Wanted: the top skin of a lifting deck that carries racks of up to 500 kg in a factory.

Datum: the deck's centre, x lengthwise.

- With a 3.04 mm rim strip round it, the deck measures 1,200 x 800 mm with R50 corners.
- Five ribs, 31.75 mm wide and 680 mm long, support it from below, crosswise at x = 0, ±200 and ±400.
- A sheet apron, 1.9 mm thick and 125 mm deep, is joined on below at x ±563 and y ±363.
- A rack may rest on its two end bars only. With the load off centre, one bar puts 2.9 kN along the deck's end.
- Four M6 countersunk screws, heads 13.4 mm, hold the deck down at x ±290, y ±320. Nothing may stand above the surface there.
- Two locating pins, 24 mm thick with M12 studs, stand at (522, -300) and (-522, 300).
- Dry hall.
- 120 a year.

The hard case is the overhang. From the last rib's edge at 416 mm to the deck's end is 184 mm, and 2.9 kN there bends the plate by 530 Nm. Over the rib's 680 mm length, a 4.76 mm plate has a section modulus of 2,570 mm³, which makes about 205 MPa if the plate carries it alone. Rim and apron help, but S235 would depend on them for its margin, so the plate is S355.

It is one laser-cut blank, 1,193.9 x 793.9 mm with R47 corners, so that the rim brings it to the full size.

The pins' studs pass through 13 mm holes, and the pins' shoulders cover them. The four screw holes are drilled and countersunk after the deck is welded, since welding moves the plate. The 13.5 mm countersinks are 3.5 mm deep, so the heads lie flush and 1.3 mm of straight hole remains.

The model, in OpenSCAD:

```openscad
// Deck plate.

$fn = 96;

STRIP_T = 3.04;
PLATE = 4.76;
CLEAR_6 = 6.6;
CLEAR_12 = 13;
DECK_L = 1200;
DECK_W = 800;
DECK_R = 50;
PIN_X = 522;
PIN_Y = -300;
DECK_SCREW_X = 290;
DECK_SCREW_Y = 320;
SINK_D = 13.5;
SIDES = [-1, 1];
eps = 0.01;

function grid(length, width) =
    [for (i = SIDES, j = SIDES) [i * length / 2, j * width / 2]];

function both_ends(points) =
    [for (s = [1, -1], p = points) s * p];

DECK_SCREWS = grid(2 * DECK_SCREW_X, 2 * DECK_SCREW_Y);
PINS = both_ends([[PIN_X, PIN_Y]]);

module rounded_rectangle(length, width, r) {
    offset(r = r, $fn = 192)
        square([length - 2 * r, width - 2 * r], center = true);
}

// 90 degree countersink, open at z = 0, with a through hole below
module countersunk_hole(d, sink_d, depth) {
    rotate_extrude()
        polygon([
            [0, -depth - eps],
            [d / 2, -depth - eps],
            [d / 2, -(sink_d - d) / 2],
            [sink_d / 2 + eps, eps],
            [0, eps]
        ]);
}

module deck_plate() {
    difference() {
        translate([0, 0, -PLATE])
            linear_extrude(PLATE)
                difference() {
                    rounded_rectangle(DECK_L - 2 * STRIP_T, DECK_W - 2 * STRIP_T, DECK_R - STRIP_T);
                    for (p = PINS)
                        translate(p) circle(d = CLEAR_12);
                }
        for (p = DECK_SCREWS)
            translate(p) countersunk_hole(CLEAR_6, SINK_D, PLATE);  // ISO 10642 M6
    }
}

deck_plate();
```
